Please design the member that carries the tail of our unmanned helicopter, one per machine, five machines a year.

Distances run rearward from the mast, along the member's axis. The frame holds it in four ways: half-round seats of 25 mm diameter above and below it, from 162 to 174; an upright M4 bolt through it at 168; a 25 mm clamp at 229; and a 25.1 mm bore from 250 to 262. The tail surfaces sit on two 25 mm clamps, each 10 mm wide, at 742 and 802. Nothing else touches it, and it may run from 155 to 840.

The tail surfaces weigh little. The real load comes when two people carry the machine: 96 N upward at the rear end. It lives outdoors, near two-stroke exhaust.

Every seat is 25 mm round, so this is a length of 25 mm tube, and the wall is the choice. At the frame's last edge the carrying load has a lever of 825 - 262 = 563 mm, which gives 54 N m. A 1 mm wall has a section modulus of 435 mm³, so the stress is 124 MPa. 6061-T6 yields near 275 MPa, and a thicker wall would only put weight at the tail.

The tube runs from 161 to 825, 664 mm in all. The bolt's 4.1 mm hole goes through both walls 7 mm from the front end. The bending there is small, so it doesn't weaken the tube where it works.

Stock tube is cut and drilled, with no other shaping. The outer edges are chamfered 0.3 so that they enter the bore and clamps without scraping. Anodising keeps exhaust and weather off.

The part in FreeCAD (millimetres):

```python
"""Boom. Its front end, 161 mm behind the mast, is at z = 0; z runs rearward and x points up."""

import FreeCAD as App
import Part
from FreeCAD import Vector

EDGE_BREAK = 0.3  # chamfer on the cut edges of pieces that are too long to tumble
TUBE_BLOCK_Y = 168
TUBE_D = 25
TUBE_WALL = 1
TUBE_START = 161
BOOM_END = 825
X = Vector(1, 0, 0)


def tube(d, bore, length):
    return Part.makeCylinder(d / 2, length).cut(Part.makeCylinder(bore / 2, length))


end = BOOM_END

piece = tube(TUBE_D, TUBE_D - 2 * TUBE_WALL, end - TUBE_START)
rims = [
    e for e in piece.Edges
    if isinstance(e.Curve, Part.Circle) and abs(e.Curve.Radius - TUBE_D / 2) < 1e-6
]
piece = piece.makeChamfer(EDGE_BREAK, rims)
hole = Part.makeCylinder(4.1 / 2, 2 * TUBE_D, Vector(TUBE_D, 0, TUBE_BLOCK_Y - TUBE_START), -X)
piece = piece.cut(hole)

result = piece
Part.show(result)
```
